In a servo's aluminium gear deck, a fixed steel pin 2.005 mm in diameter carries greased gears, and this part holds the pin's lower end upright and gives the lowest gear a face to run on. Taking the deck's top as zero, the seat is 3.5 mm in diameter, reamed to 1.4 mm deep and drilled 3.4 mm on to a floor at 1.9 mm, where the pin stops; the gear's lower face turns 0.35 mm above the deck with 0.05 mm of end play, at up to 9,240 rpm. The pin's end pushes sideways with up to 45 N at stall, and production is 1,500 a year.

A steel gear runs on one face of this part, so it is phosphor bronze, turned and reamed in one piece with its flange.

The flange is 0.3 mm thick, which sets the gear's 0.05 mm end play, and 4.5 mm across, so it also stops the bush on the deck. The body is 3.52 mm for a 0.02 mm press in the seat. It is 1.5 mm long and stays clear of the floor at 1.9. Its leading end is chamfered 0.2 mm to start straight.

The bore is 2.00 mm, tight by 0.005 on the pin, and pressing the bush in closes it a little more. With its chamfered mouth the bore grips about 1.6 mm of pin: 45/(2 x 1.6) = 14 N/mm², light for bronze.

The model, in build123d:

```python
"""Deck bush, drawn upside down: z = 0 is the flange's seating face, which lies on the deck's top, and the body points to +z, into the deck. Pressing it in closes its bore further on the pin."""

from build123d import *

LEAD_IN = 0.2  # chamfer on the body's leading end and the bore's mouth
PRESS = 0.02
PIN_SEAT = 2  # the pins follow the smallest reamer
BUSH_SEAT = 3.5
BUSH_L = 1.5
FLANGE_D = 4.5
FLANGE_T = 0.3


def turned(profile):
    """The half section of a round piece, from (diameter, height) corners."""
    with BuildSketch(Plane.XZ) as section:
        Polygon(*[(d / 2, z) for d, z in profile], align=None)
    return section.sketch


BUSH_PROFILE = [(FLANGE_D, -FLANGE_T), (FLANGE_D, 0), (BUSH_SEAT + PRESS, 0), (BUSH_SEAT + PRESS, BUSH_L - LEAD_IN), (BUSH_SEAT + PRESS - 2 * LEAD_IN, BUSH_L)]
bore = PIN_SEAT

section = turned([(bore, -FLANGE_T), *BUSH_PROFILE, (bore, BUSH_L)])
with BuildPart() as bush:
    revolve(section, Axis.Z)
    chamfer(bush.edges().filter_by(GeomType.CIRCLE).group_by(Axis.Z)[0].sort_by(SortBy.RADIUS)[0], LEAD_IN)

result = bush.part
```
